- Rear half of a toy robot's head; it also houses the voice. 100,000 a year.
- Datum: seam plane, head's axis, heights above the floor.
- Front half: meets it at the seam, half width 29.5 at height 268, 33 at 285, 30 at 308, 6 at 328. Its lip stands 1.2 mm high, 1.05 under the skin. Its four posts, 5.4 across and bored 2.15, end 6 mm before the seam at (±23, 281) and 4 mm before it at (±19, 312).
- Both halves share round ears, 27 across, centred at 299.5, with dished faces 36.5 from the axis.
- Neck plate: 45 across, with a 51 flange from 270.5 to 272.5 that carries the head. Six 0.7 mm leads come up behind it.
- Speaker: 27 across, rim 2 thick, centred at 294, facing backward.
- Blue crest on top, with a 3.8 peg on the axis.
- Falls from a table; 90 N pulls.

The head needs a shell with posts, a speaker seat and a neck joint in one piece, so I mould it in ABS with 2 mm walls. The skin leans 2 degrees and leaves the tool backward; only the dished ears need slides.

A rebate 1.4 mm deep takes the front half's lip. Four hollow posts reach forward and slip 1.2 mm over the front posts, so the halves centre before the screws go in from behind, out of sight.

Two ledges, 1.6 mm thick, lie over the neck flange and stop the head from sinking on it; the floor below stops it from lifting off. A 4.2 mm slot behind the neck passes the leads.

The speaker drops into a 27.2 mm ring with a screw post on each side. Nineteen 2 mm holes let the sound out, about 60 mm² in all. A band raised 2 mm carries the crest. On the full wall it would make the ABS there 4 mm thick, twice the rest: it would sink, and take about four times as long to cool. So the band is hollowed 2 mm deeper from inside, which leaves a 2 mm wall; the hollow runs out to the seam, so that the core still draws, and the rebate leaves off there, where the front half's lip stands free.

The part in CadQuery (millimetres):

```python
"""Helmet back."""

import math
import cadquery as cq

WALL, THIN = 2, 1.6  # shells; inner plates and ribs
DRAFT = 1
PIN_DRAFT = 0.8
SKIN_DRAFT = 2
FIT = 0.1
LIP_INSET, LIP_H, LIP_SINK = 1.05, 1.2, 1.5  # the stepped lip in each seam: its depth under the skin, its height, and the room inside it
STATIONS, FAR = 22, 70  # sections in a loft; a length that passes any skin
PILOT = 2.15
CLEARANCE = 2.9
BOSS_D, WELL_D, WELL_POST, SOCKET = 5.4, 5.6, 8, 1.2
PEG_D = 4


def tan(degrees):
    return math.tan(math.radians(degrees))


def behind(y, z=0):
    """A workplane that faces the back, with its x to the left."""
    return cq.Workplane(cq.Plane((0, y, z), (-1, 0, 0), (0, 1, 0)))


def turned(*profile):
    """A profile of (diameter, level) revolved about the Y axis."""
    return cq.Workplane("XY").polyline([(d / 2, y) for d, y in profile]).close().revolve(360, (0, 0, 0), (0, 1, 0))


def faired(rows, count):
    """Rows at even steps, on curves that pass through the given ones and never overshoot them."""
    steps = [math.hypot(b[0] - a[0], max(abs(v - u) for u, v in zip(a[1:-1], b[1:-1]))) for a, b in zip(rows, rows[1:])]
    rates = [[(v - u) / h for u, v in zip(a, b)] for a, b, h in zip(rows, rows[1:], steps)]
    slopes = [rates[0], *([2 * p * q / (p + q) if p * q > 0 else 0 for p, q in zip(a, b)] for a, b in zip(rates, rates[1:])), rates[-1]]
    out = []
    for i in range(count):
        s, k = i * sum(steps) / (count - 1), 0
        while k < len(steps) - 1 and s > steps[k]:
            s, k = s - steps[k], k + 1
        t, h = s / steps[k], steps[k]
        out.append([(1 + 2 * t) * (1 - t) ** 2 * a + t * (1 - t) ** 2 * h * p + t * t * (3 - 2 * t) * b + t * t * (t - 1) * h * q
                    for a, b, p, q in zip(rows[k], rows[k + 1], slopes[k], slopes[k + 1])])
    return out


def stations(rows, inset):
    """The sections of the face that lies inset under the skin, or over it if inset is negative."""
    if not inset:
        return faired(rows, STATIONS)
    fine, out, way = faired(rows, 600), [], math.copysign(1, inset)
    for r in faired(rows, 60 if abs(inset) >= WALL - 0.2 else STATIONS):
        s = r[0] + inset * (1 - 2 * (r[0] - rows[0][0]) / (rows[-1][0] - rows[0][0]))
        near = [(f, math.sqrt(max(inset ** 2 - (f[0] - s) ** 2, 0))) for f in fine if abs(f[0] - s) <= abs(inset) + 1e-6]
        out.append((s, *(way * min(way * f[i] - d for f, d in near) for i in (1, 2, 3)), r[4]))
    return faired(out, STATIONS) if len(out) > STATIONS else out


def sections(rows, inset, sink):
    """Half sections through rows: (height, half width, front, back, fullness).
    A fullness of 0.55 gives an ellipse, 1 a rounded square. The sides lean in by the draft, the ends by half of it."""
    table, curves = stations(rows, inset), []
    for k, (s, half, _, depth, full) in enumerate(table):
        p, q = table[max(k - 1, 0)], table[min(k + 1, STATIONS - 1)]
        steep = min(math.hypot(1, abs(q[1] - p[1]) / (q[0] - p[0])), 3)
        high = depth + sink
        waist = half - tan(SKIN_DRAFT) * steep * full * high
        tilt = tan(SKIN_DRAFT / 2) * (1 - 2 * (s - table[0][0]) / (table[-1][0] - table[0][0]))
        side = [(half, 0), (waist, full * high), (full * waist, high)]
        a, b, c, d, e, f = [cq.Vector(v, w - sink, s + tilt * w) for v, w in side + [(-v, w) for v, w in side[::-1]]]
        curves.append(cq.Edge.makeSpline([a, (c + d) * 0.5, f], tangents=[(b - a) * 3, (d - c) * 1.5, (f - e) * 3],
                                         parameters=[0.0, 1.0, 2.0], scale=False))
    return curves


def skin(rows, inset=0, sink=0):
    """Half a sculpted body. It stands on its parting plane and rises toward the back; sink carries it on past the parting."""
    wires = [cq.Wire.assembleEdges([e]) for e in sections(rows, inset, sink)]
    face = cq.Workplane(obj=cq.Solid.makeLoft(wires)).faces("%BSPLINE").val()
    ends, sides = [], []
    for e in face.Edges():
        (ends if abs(e.startPoint().z - e.endPoint().z) < 1e-3 else sides).append(e)
    chords = [cq.Edge.makeLine(e.startPoint(), e.endPoint()) for e in ends]
    caps = [cq.Face.makeFromWires(cq.Wire.assembleEdges([e, chord])) for e, chord in zip(ends, chords)]
    floor = cq.Face.makeFromWires(cq.Wire.assembleEdges(chords + sides))
    return cq.Workplane(obj=cq.Solid.makeSolid(cq.Shell.makeShell([face, floor, *caps])))


HELMET = ((268, 29.5, 33, 31, 0.6), (271, 32.5, 36, 34.5, 0.6), (285, 33, 37, 36, 0.6), (298, 32.5, 35, 36, 0.58), (308, 30, 30.5, 33, 0.57),
          (317, 25, 24.5, 28, 0.57), (324, 17, 16.5, 20, 0.57), (328, 6, 6, 7, 0.57))
BAND_H = 2
BAND = [(14, 310), (17.5, 340), (-17.5, 340), (-14, 310)]
JAW = [(22, 268.9), (40, 268.9), (40, 287), (25, 284)]
EAR_Z, EAR_ROOT, EAR_FACE, EAR_DISH = 299.5, 27, 36.5, 15
HELMET_GAPS = [(27, 260, 280), (40, 284, 315), (4, 320, 335)]  # in the lip: neck, ears, crest
HELMET_SCREWS = [(23, 281, -6), (19, 312, -4), (-23, 281, -6), (-19, 312, -4)]
SPEAKER_D, SPEAKER_Z, SPEAKER_Y, SPEAKER_RIM = 27, 294, 24, 2
SPEAKER_SCREWS = [(16.4, 0), (-16.4, 0)]  # from the speaker's centre
NECK_D = 45
NECK_FLANGE_Z = 270.5


def helmet_body(inset=0, sink=0):
    return skin(HELMET, inset, sink)


def ears(inset=0):
    """The round ear bosses, each with a dished face; or the room inside them."""
    face = EAR_FACE - inset
    if inset:
        profile = [(0, EAR_ROOT - 3), (28 - 2 * inset, EAR_ROOT - 3), (23 - 2 * inset, face - 2.2), (0, face - 1.2)]
    else:
        profile = [(0, EAR_ROOT - 1), (27, EAR_ROOT - 1), (25, face - 3), (20.5, face), (EAR_DISH + 1.5, face), (EAR_DISH, face - 1.3), (0, face - 1.3)]
    ear = (
        cq.Workplane("XZ", origin=(0, 0, EAR_Z))
        .polyline([(x, d / 2) for d, x in profile])
        .close()
        .revolve(180, (0, 0, 0), (-1, 0, 0))
    )
    return ear.mirror("YZ", union=True)


def rebate():
    """The rebate for the other half's lip. It leaves off in the gaps."""
    floor = helmet_body(LIP_INSET - FIT).faces("<Y").val()
    groove = cq.Workplane(obj=cq.Solid.extrudeLinear(floor, cq.Vector(0, LIP_H + 0.2, 0)))
    for w, z0, z1 in HELMET_GAPS:
        groove = groove.cut(cq.Workplane("XY").box(2 * (w - 0.3), 10, z1 - z0 - 0.6).translate((0, 0, (z0 + z1) / 2)))
    return groove


def neck_notch():
    """The opening for the neck plate, with a slot for the leads behind."""
    top, length = NECK_FLANGE_Z + 0.3, 29.5
    grow = 2 * length * tan(DRAFT)
    slot = behind(0, (262 + top) / 2).rect(4.2 + grow, top - 262 + grow).extrude(length, taper=DRAFT)
    return cq.Workplane("XY", origin=(0, 0, 262)).circle((NECK_D + 0.6) / 2).extrude(top - 262).union(slot)


def neck_ledges():
    """Ledges that hold the neck plate's flange down."""
    z, length = NECK_FLANGE_Z + WALL + FIT + 0.3 + THIN / 2, 30
    grow = 2 * length * tan(DRAFT)
    return (
        cq.Workplane("XZ", origin=(0, length, z))
        .pushPoints([(20, 0), (-20, 0)])
        .rect(8 + grow, THIN + grow)
        .extrude(length, taper=DRAFT)
    )


def crest_hole():
    return cq.Workplane("XY", origin=(0, 0, 322)).circle(PEG_D / 2 + FIT).extrude(13)


def speaker_holes():
    return (
        behind(29, SPEAKER_Z)
        .circle(1)
        .polarArray(4.6, 0, 360, 6)
        .circle(1)
        .polarArray(9.2, 0, 360, 12)
        .circle(1)
        .extrude(11)
    )


# Posts and ribs end inside the wall: this is all that lies beyond
beyond = (
    cq.Workplane("XY")
    .box(200, 100, 200, centered=(True, False, True))
    .translate((0, 0, 300))
    .cut(helmet_body(WALL / 2, 1))
)

band = behind(0).polyline(BAND).close().extrude(45, taper=DRAFT)
band_room = behind(-1).polyline(BAND).close().offset2D(-WALL).extrude(46, taper=DRAFT)
jaws = behind(0).polyline(JAW).close().extrude(45, taper=DRAFT).mirror("YZ", union=True)

back = (
    helmet_body()
    .union(helmet_body(-BAND_H).intersect(band))
    .union(helmet_body(-0.8).intersect(jaws))
    .union(ears())
    .cut(rebate())
    .cut(helmet_body(WALL, LIP_SINK))
    # The band is hollowed too, out to the seam, so that its wall is no thicker than the rest
    .cut(helmet_body(WALL - BAND_H, LIP_SINK).intersect(band_room))
    .union(neck_ledges().cut(beyond))
    .cut(neck_notch())
    .cut(crest_hole())
    .cut(ears(WALL))
)

# Hollow posts that reach down to the bosses and centre on them
socket_d = BOSS_D + 2 * FIT
well = turned((0, 0), (socket_d, 0), (socket_d + 2 * SOCKET * tan(5), -SOCKET), (WELL_POST, -SOCKET),
              (WELL_POST + 2 * (FAR + SOCKET) * tan(DRAFT), FAR), (0, FAR))
well_hole = turned((0, 0), (CLEARANCE, 0), (CLEARANCE, THIN), (WELL_D, THIN), (WELL_D + 2 * FAR * tan(DRAFT), THIN + FAR), (0, THIN + FAR))
for x, z, y in HELMET_SCREWS:
    back = back.union(well.translate((x, y, z)).cut(beyond))

seat = SPEAKER_Y - SPEAKER_RIM + 0.3
cradle = turned(
    (SPEAKER_D + 2 * FIT, seat),
    (SPEAKER_D + 2.6, seat),
    (SPEAKER_D + 2.6 + 2 * (45 - seat) * tan(DRAFT), 45),
    (SPEAKER_D - 2.4, 45),
    (SPEAKER_D - 2.4 + 2 * (45 - SPEAKER_Y) * tan(DRAFT), SPEAKER_Y),
    (SPEAKER_D + 2 * FIT, SPEAKER_Y),
).translate((0, 0, SPEAKER_Z))
cradle = cradle.cut(behind(seat, SPEAKER_Z).pushPoints(SPEAKER_SCREWS).circle((BOSS_D - 1.5) / 2).extrude(45 - seat))

# Cored posts that take the screws
boss = (
    turned((0, 0), (BOSS_D, 0), (BOSS_D + 2 * FAR * tan(DRAFT), FAR), (0, FAR))
    .cut(turned((0, 0), (PILOT, 0), (PILOT - 2 * 50 * tan(PIN_DRAFT), 50), (0, 50)))
    .cut(turned((0, 0), (PILOT + 0.7, 0), (PILOT - 0.1, 0.4), (0, 0.4)))
)
for x, z in SPEAKER_SCREWS:
    cradle = cradle.union(boss.translate((x, SPEAKER_Y - SPEAKER_RIM, SPEAKER_Z + z)))
back = back.union(cradle.cut(beyond))

for x, z, y in HELMET_SCREWS:
    back = back.cut(well_hole.translate((x, y, z)))
back = back.cut(speaker_holes())

result = back
```
